An aircraft of 1.8 kg lands at up to 1 m/s on a nose wheel and two main wheels. The main legs take about two thirds of the energy, and no other springing is counted on. Design one main leg.

Datum: the centre of the mounting block's underside, which lies 80 mm above the ground.

- The block is 44 mm wide across the aircraft and 15 mm high. It can be slotted below and bored upward, and a 22 mm wide strap screws on from below.
- The belly's opening reaches 24 mm to each side.
- Wheel: 44 mm across, 14 mm wide, for a 3 mm axle, centred 85 mm out. A 4 mm collar stands on each side of it, with 0.3 mm of play.
- The leg must not swing fore and aft in its mount.
- Left and right legs should be interchangeable.

2,000 a year.

The wheel needs a 3 mm axle, so leg, spring and axle can be one piece of 3 mm wire, bent at 6 mm radius. Spring-hard 301 stainless does not need plating.

From the wheel inward, the axle lies 58 mm below the block and ends 97.3 mm out, 1 mm past the outer collar. The wire then slopes up to a point 20 mm out and rises plumb for 32 mm, which keeps it inside the belly's opening. Every part of that upright has the same lever to the wheel, 65 mm, so it bends evenly and gives about half of the travel.

The leg has about 3 N/mm. Its share of the landing is 0.29 J, which means 42 N and 14 mm. Where the wire bends down from the block the lever is 71 mm, and the stress is 42 × 71 / 2.65 = 1,125 MPa, a load for spring steel only.

At the top the wire crosses under the block and turns up into it 14 mm beyond the centre. That stub stops the leg from swinging. Turned by 180°, the same leg fits the other side; each lies 2.5 mm off centre, so that both pass.

The model, in build123d:

```python
"""Main leg."""

from build123d import *

WHEEL_D = 44
WHEEL_W = 14
MAIN_WHEEL_X = 476
TRACK = 170
WIRE_D, WIRE_R = 3, 6
AXLE_COLLAR_L = 4
WHEEL_PLAY = 0.3
GEAR_H = 15
GEAR_SLOT = 2.5
GEAR_STUB = 14
GEAR_KNEE = 20
MAIN_DROP, MAIN_KNEE_Y = 32, 69  # a main leg's upright length bends evenly, and gives about half of the travel
KEEL_Z = 95
MAIN_GEAR_AT = (MAIN_WHEEL_X, 0, KEEL_Z - GEAR_H)
AXLE_END = WHEEL_W / 2 + WHEEL_PLAY + AXLE_COLLAR_L + 1
LEG_TOP = [(GEAR_SLOT, GEAR_STUB, GEAR_H - 1), (GEAR_SLOT, GEAR_STUB, WIRE_D / 2), (GEAR_SLOT, -GEAR_KNEE, WIRE_D / 2)]  # in its block
MAIN_LEG = LEG_TOP + [(GEAR_SLOT, -GEAR_KNEE, -MAIN_DROP)] + [(GEAR_SLOT, -y, WHEEL_D / 2 - MAIN_GEAR_AT[2]) for y in (MAIN_KNEE_Y, TRACK / 2 + AXLE_END)]
corners = MAIN_LEG
diameter = WIRE_D
radius = WIRE_R

with BuildPart() as wire:
    with BuildLine() as path:
        FilletPolyline(*corners, radius=radius)
    with BuildSketch(Plane(corners[0], z_dir=Vector(corners[1]) - Vector(corners[0]))):
        Circle(diameter / 2)
    sweep(path=path.wire())

result = wire.part
```
